- Holds one flood lamp on an underwater vehicle, its beam parallel to the surface that the bracket stands on.
- Lamp: round seat 30 mm across, with an M10 × 1 stud 10 mm long at its centre. The nut is 5 mm thick and 16 mm across flats. Two 3 mm leads come out of the stud's end.
- Datum: the lamp's seat plane. The surface below offers two 3.5 mm pan-head screws, 15 mm apart and 15 mm behind that plane, driven from above.
- Some brackets stand upright, others hang.
- Worst load: the vehicle's weight coming down on one lamp, 100 N along the lamp's axis.
- Fresh and sea water.
- 240 a year.

One bend does the job, so the bracket is laser-cut from 2.66 mm 5052-H32 sheet, which bends well and resists sea water, then anodised.

The lamp's axis stands 22 mm above the foot. The outside of the bend ends at 5.3 mm and the lamp's edge comes down to 7, so the seat clears the bend. It overhangs the 26 mm sheet by 2 mm at each side and at the top, which does no harm: the nut's whole face bears on flat metal. The stud passes a 10.3 mm hole; sheet and nut take 7.7 of its 10 mm.

The foot reaches 21 mm back. Its screws lie behind the stud's end, so a driver reaches them from above with the lamp in place.

With 100 N on the lamp's axis the moment is 100 × 22 = 2.2 N m. At the foot's two 3.9 mm holes 18.2 mm of the 26 mm width remains, which gives about 100 MPa against a yield of about 190. The top corners are rounded to 10 mm.

The model, in FreeCAD:

```python
"""Lamp bracket. Its foot lies on z = 0, and the lamp seats on x = 0."""

import math

import FreeCAD as App
import Part
from FreeCAD import Vector

SCREW_CLEAR = 3.9
PORT = 10
BRACKET_T, BRACKET_W, BRACKET_RISE, BRACKET_BACK, BRACKET_SCREWS = 2.66, 26, 22, 15, 15
BRACKET_FOOT, BRACKET_R, STUD_CLEAR = BRACKET_BACK + 6, 10, PORT + 0.3
SIDES = (-1, 1)


def pair(middle, apart):
    return [middle + s * apart / 2 for s in SIDES]


def drill(d, depth, origin, direction):
    return Part.makeCylinder(d / 2, depth, origin, direction)


def point(x, z):
    return Vector(x, -BRACKET_W / 2, z)


def bend(r):
    """The quarter arc of radius r about the centre of the bend."""
    c = 2 * BRACKET_T
    m = r * math.sqrt(0.5)
    return Part.Arc(point(-c, c - r), point(-c + m, c - m), point(-c + r, c)).toShape()


top = BRACKET_RISE + BRACKET_W / 2
outer = Part.makePolygon([
    point(0, 2 * BRACKET_T),
    point(0, top),
    point(-BRACKET_T, top),
    point(-BRACKET_T, 2 * BRACKET_T),
])
foot = Part.makePolygon([
    point(-2 * BRACKET_T, BRACKET_T),
    point(-BRACKET_FOOT, BRACKET_T),
    point(-BRACKET_FOOT, 0),
    point(-2 * BRACKET_T, 0),
])
side = Part.Wire(outer.Edges + [bend(BRACKET_T)] + foot.Edges + [bend(2 * BRACKET_T)])
bracket = Part.Face(side).extrude(Vector(0, BRACKET_W, 0))

corners = [
    e for e in bracket.Edges
    if abs(e.CenterOfMass.z - top) < 1e-3 and abs(abs(e.CenterOfMass.y) - BRACKET_W / 2) < 1e-3
]
bracket = bracket.makeFillet(BRACKET_R, corners)

bracket = bracket.cut(drill(STUD_CLEAR, BRACKET_T, Vector(0, 0, BRACKET_RISE), Vector(-1, 0, 0)))
for y in pair(0, BRACKET_SCREWS):
    bracket = bracket.cut(drill(SCREW_CLEAR, BRACKET_T, Vector(-BRACKET_BACK, y, BRACKET_T), Vector(0, 0, -1)))

result = bracket
Part.show(result)
```
